Carrier for the power electronics of a tote robot, upright across its rear housing. Fitters must be able to take off each unit from behind, with the rest in place.

Heights from the floor, sideways from the middle:
- Support: the rear face of a cross bar, height 281 to 321, with 4.5 mm holes at height 310, at 0 and 170 to either side. At the same height it has M5 threads for three cable clips, 187 to either side and, seen from behind, 15 to the left; their screws pass through the carrier. A second wall stands 10 mm ahead of that face, with holes at height 236, 110 to either side.
- To carry, width x height x depth: a charger 170 x 90 x 40, four drives 28 x 90 x 40, one drive 44 x 90 x 40, a busbar 174 x 12 x 16 and a circuit board 110 x 90. Together they weigh under 2 kg.
- All take M4 screws from behind, except the board, which takes M3. Charger and busbar have a screw 8 mm from either end, at half their height; each drive has two on its middle line, 44 mm apart; the board has one in each corner, 5 mm from the edges. The drives and the charger have sockets underneath, 18 to 38 mm out from the sheet.
- Room: 240 to either side, height 192 to 325. The cover is 55 mm behind the bar up to height 294; above that it slopes forward, to 27 mm at height 325.
- 500 a year.

Everything has to come off from one side, so no nut may be loose behind the panel. Clinch nuts are pressed into a flat 2 mm 5052 sheet, fourteen of them, and four clinch standoffs carry the board.

Charger, drives and board stand in one row. Their widths and the gaps add up to 461 mm, so the panel is 462 wide. The busbar lies below the drives, and the lower edge stops at height 195, above the cables. The deepest units end 42 mm behind the bar and leave 13 mm of air to the cover's upright back, but only 6 mm between their upper edge and its slope.

The upper edge hangs on the bar by three screws. Two 12 mm standoffs tie the lower half to the wall ahead, so that the sheet does not swing when the robot brakes.

The laser cuts the outline, two windows and the clearance holes. Those for nuts and standoffs are drilled afterwards. The lower edge rises by 50 mm toward the charger's end.

The model, in CadQuery:

```python
"""Drive panel, drawn lying flat: x runs sideways from the middle, to the right as seen from behind, and y is the height from the floor. The face z = 0 lies on the cross bar; the units stand on the other."""

import cadquery as cq

SIDES = (-1, 1)
CLEAR = {3: 3.4, 4: 4.5, 5: 5.5, 6: 6.6, 8: 9}
CLINCH_HOLE = 5.4  # for a self-clinching nut M4
CROSS_BAR_Z = 301
CROSS_BAR_H = 40
LINE_CLIP_Y = (-187, -15, 187)
SHEET = 2
CRADLE_SCREW_Y = (-170, 0, 170)
DRIVE_PANEL_HALF, DRIVE_PANEL_FOOT, DRIVE_PANEL_SCREW_Z, DRIVE_Z = 231, 195, 310, 254  # it hangs on the cross bar, with 10 of air between it and the wall ahead
DRIVE_PANEL_POSTS = [(y, 236) for y in (-110, 110)]
PANEL_UNITS = {  # on the drive panel, facing the cover: places across, height, and width, height, depth of the case
    "Charger": ((-146,), DRIVE_Z, (170, 90, 40)),
    "Servo drive": ((-41, -9, 23, 55), DRIVE_Z, (28, 90, 40)),
    "Stepper drive": ((95,), DRIVE_Z, (44, 90, 40)),
    "Busbar": ((31,), 203, (174, 12, 16)),
}
UNIT_SCREW_PITCH = 44
BOARD_POST = 8
BOARD_RIM = 5
CLINCH_POST = {3: (4.2, BOARD_POST), 4: (7.1, 12)}  # self-clinching standoffs: hole and length
SAFETY_AT = (175, DRIVE_Z)
SAFETY = (110, 90)


def corners(w, h, x=0, y=0):
    return [(x + i * w / 2, y + k * h / 2) for i in SIDES for k in SIDES]


def window(x0, x1, y0, y1, r=8):
    return (
        cq.Workplane("XY")
        .box(x1 - x0, y1 - y0, SHEET, centered=False)
        .edges("|Z")
        .fillet(r)
        .translate((x0, y0, 0))
    )


def unit_holes(size):
    w, h, _ = size
    return [(s * (w / 2 - 8), 0) if w > h else (0, s * (h / 2 - 8)) for s in SIDES]


def panel_unit_holes(size):
    return unit_holes(size) if size[0] > size[1] else [(0, s * UNIT_SCREW_PITCH / 2) for s in SIDES]


def board_holes(size, at=(0, 0)):
    return corners(size[0] - 2 * BOARD_RIM, size[1] - 2 * BOARD_RIM, *at)


PANEL_UNIT_SCREWS = [(y + u, z + v) for places, z, size in PANEL_UNITS.values() for y in places for u, v in panel_unit_holes(size)]
DRIVE_PANEL_SCREWS, LINE_CLIPS = ([(y, DRIVE_PANEL_SCREW_Z) for y in places] for places in (CRADLE_SCREW_Y, LINE_CLIP_Y))

half, top = DRIVE_PANEL_HALF, CROSS_BAR_Z + CROSS_BAR_H / 2
part = (
    cq.Workplane("XY")
    .polyline([(-half, DRIVE_PANEL_FOOT + 50), (-66, DRIVE_PANEL_FOOT), (half, DRIVE_PANEL_FOOT), (half, top), (-half, top)])
    .close()
    .extrude(SHEET)
    .edges("|Z")
    .fillet(4)
)
for opening in ((-208, -124, 246, 294), (134, 218, 222, 286)):
    part = part.cut(window(*opening))
for d, places in (
    (CLINCH_HOLE, PANEL_UNIT_SCREWS),
    (CLINCH_POST[3][0], board_holes(SAFETY, SAFETY_AT)),
    (CLINCH_POST[4][0], DRIVE_PANEL_POSTS),
    (CLEAR[4], DRIVE_PANEL_SCREWS),
    (CLEAR[5], LINE_CLIPS),
):
    part = part.cut(cq.Workplane("XY").pushPoints(places).circle(d / 2).extrude(SHEET))

result = part
```
